When a robot's magnetic base is set back on its steel table, two pegs must guide it to the same place within a few hundredths of a millimetre. Each peg stands in a reamed 16 mm hole through the 10 mm table, which is free above and below. The base's aluminium deck lies 48 mm above the table and has a 16 mm wide recess, 8 mm deep, over each peg. One recess is round, the other a slot 20 mm long on the line through both pegs. The magnets alone must carry the base. An emergency stop of the arm pushes sideways on each peg with 1,540 N. The base is lifted on and off often. 400 pegs are needed a year.

The push acts about 51 mm above the table and tips the peg with 79 N m. A 16 mm pin alone would have to take that in its 10 mm deep hole, so the body is 30 mm across and stands on its own shoulder. An M8 screw from below must then hold 79 / 0.014 = 5.6 kN, which it does with ease. Its thread is 20 mm deep.

The lower spigot is 15.98 mm and ends 1 mm inside the plate, so the screw's washer bears on the table. The nose is 15.95 mm, for 0.05 mm of play. The body stops 0.5 mm under the deck, and the nose 0.5 mm short of the recess's floor: the magnets alone bear.

Repeated setting down rubs the nose against the deck's softer aluminium, so the recesses wear before the peg does, and their play must be checked from time to time. The peg is of 42CrMo4, which keeps its own size, turned in two chuckings and blackened. Chamfers of 1 mm lead the deck on.

The model, in build123d:

```python
"""Locator."""

import math
from functools import cache
from build123d import *

PITCH = {2: 0.4, 2.5: 0.45, 3: 0.5, 4: 0.7, 5: 0.8, 6: 1, 8: 1.25, 10: 1.5, 12: 1.75}
TAP_DRILL = {2.5: 2.05, 3: 2.5, 4: 3.3, 5: 4.2, 6: 5, 8: 6.8, 10: 8.5, 12: 10.2}
EDGE = 0.5  # lead-in on turned corners
SLIP, CLOSE = 0.05, 0.02  # play of the nose in the deck, and of the spigot in the table, taken off the peg
BASE_H = 60
DECK_T = 12
LOCATOR_D = 30
LOCATOR_NOSE = 16
LOCATOR_IN = 8
LOCATOR_THREAD = 20
TABLE_T = 10
GRID_D = 16


def section(*points, edge=EDGE):
    """Half section about z through (diameter, z) points, with a lead-in on each square outside corner."""
    corners = [Vector(d / 2, 0, z) for d, z in points]
    turns = list(zip(corners[-1:] + corners[:-1], corners, corners[1:] + corners[:1]))
    sense = sum(b.cross(c).Y for _, b, c in turns)
    out = []
    for a, b, c in turns:
        before, after = b - a, c - b
        outside = before.normalized().cross(after.normalized()).Y * math.copysign(1, sense) > 0.99
        size = min(edge, 0.6 * min(before.length, after.length))
        if outside and b.X > 0 and size >= 0.25:
            out += [b - before.normalized() * size, b + after.normalized() * size]
        else:
            out.append(b)
    return Face(Wire.make_polygon(out))


def spun(*points):
    return Solid.revolve(section(*points, edge=0), 360, Axis.Z)


def drill_point(d, z):
    return (d, z), (0, z - 0.3 * d)


@cache
def tapped(m, depth):
    """A blind thread, down from z = 0, with the tap drill running on."""
    return spun((0, 0), (m, 0), (m, -depth), (TAP_DRILL[m], -depth), *drill_point(TAP_DRILL[m], -depth - 2.5 * PITCH[m]))


def cut(tool, places):
    """Takes a hole's shape out of the piece being built, at each place."""
    add([tool.moved(place) for place in places], mode=Mode.SUBTRACT)


LOCATOR_FOOT = 1 - TABLE_T


@cache
def make_locator():
    """Its spigot is screwed into the table from below. Its shoulder stays under the deck, so that the magnets alone bear."""
    shoulder, nose, spigot = BASE_H - DECK_T - 0.5, LOCATOR_NOSE - SLIP, GRID_D - CLOSE
    with BuildPart() as peg:
        revolve(section((0, LOCATOR_FOOT), (spigot, LOCATOR_FOOT), (spigot, 0), (LOCATOR_D, 0), (LOCATOR_D, shoulder), (nose, shoulder),
                        (nose, shoulder + LOCATOR_IN), (0, shoulder + LOCATOR_IN), edge=1), Axis.Z)
        cut(tapped(8, LOCATOR_THREAD), [Pos(0, 0, LOCATOR_FOOT) * Rot(180, 0, 0)])
    return peg.part


result = make_locator()
```
